A small drone carries a radio antenna on each of its two front arms, and each needs a weatherproof housing, 40,000 a year in all. The antenna is a printed strip, 4 mm long, 1 mm thick and 15 mm tall, that stands on the middle of the arm's plinth with 7.5 mm showing. The plinth is flat, 17 x 8 mm with 2.9 mm corners, and has a spigot of 14.9 x 5.9 mm that rises 1.5 mm. The housing must let 2.4 and 5.8 GHz through in rain, stay on for good and survive knocks in handling.

Radio signals decide the material. Polycarbonate has no filler and takes up little water, so the housing stays clear to 2.4 and 5.8 GHz in the wet, and it is tough enough for knocks. Nylon would soak up water and lose more signal.

The shape is a hollow fin, 11 mm tall. Its foot matches the plinth at 17 x 8 mm, and it narrows to 13 x 6 mm at the top. That taper, about 5° or more on every side, lets it leave a plain two-part mould without slides.

The walls are 1 mm thick and the roof 1.2 mm, which leaves 9.8 mm inside, 2.3 mm above the antenna. The open foot slips over the spigot with 0.05 mm all round for adhesive, so the spigot both places the fin and carries the bond. A 0.5 mm chamfer breaks the top edge.

The model, in FreeCAD:

```python
"""Front fin, foot down. The origin is the motor's seat on its shaft's axis, at the arm's outer end; x points outward along the arm and z up.
The middle of the plinth's flat lies at (-92, 0, -44)."""

import FreeCAD as App
import Part
from FreeCAD import Vector
from math import cos, radians, sin

FRONT_FIN = (-92, 17, 13, -44, -33)  # x, length at foot and top, z of foot and top
FIN_T, FIN_WALL = (8, 6), 1


def oblong(u, v, r):
    """A wire round the origin with half sizes u and v and corner radius r, anticlockwise."""
    bends = []
    for x, y, start in ((r - u, r - v, 180), (u - r, r - v, 270), (u - r, v - r, 0), (r - u, v - r, 90)):
        angles = [radians(start + turn) for turn in (0, 45, 90)]
        bends.append([Vector(x + r * cos(a), y + r * sin(a), 0) for a in angles])
    edges = []
    for bend, following in zip(bends, bends[1:] + bends[:1]):
        edges.append(Part.Arc(*bend).toShape())
        edges.append(Part.LineSegment(bend[2], following[0]).toShape())
    return Part.Wire(edges)


def fin_outline(z, inset=0):
    """The fin's section at height z, about its own middle."""
    _, foot, top, z0, z1 = FRONT_FIN
    share = (z - z0) / (z1 - z0)
    length, thick = foot + (top - foot) * share, FIN_T[0] + (FIN_T[1] - FIN_T[0]) * share
    return oblong(length / 2 - inset, thick / 2 - inset, 0.36 * thick - inset)


def fin_body(z0, z1, inset=0):
    x = FRONT_FIN[0]
    sections = [fin_outline(z, inset).translated(Vector(x, 0, z)) for z in (z0, z1)]
    return Part.makeLoft(sections, True, True)


_, _, _, foot, top = FRONT_FIN
part = fin_body(foot, top)
part = part.makeChamfer(0.5, [e for e in part.Edges if e.CenterOfMass.z > top - 0.01])
part = part.cut(fin_body(foot - 1, top - FIN_WALL - 0.2, FIN_WALL))

result = part
Part.show(result)
```
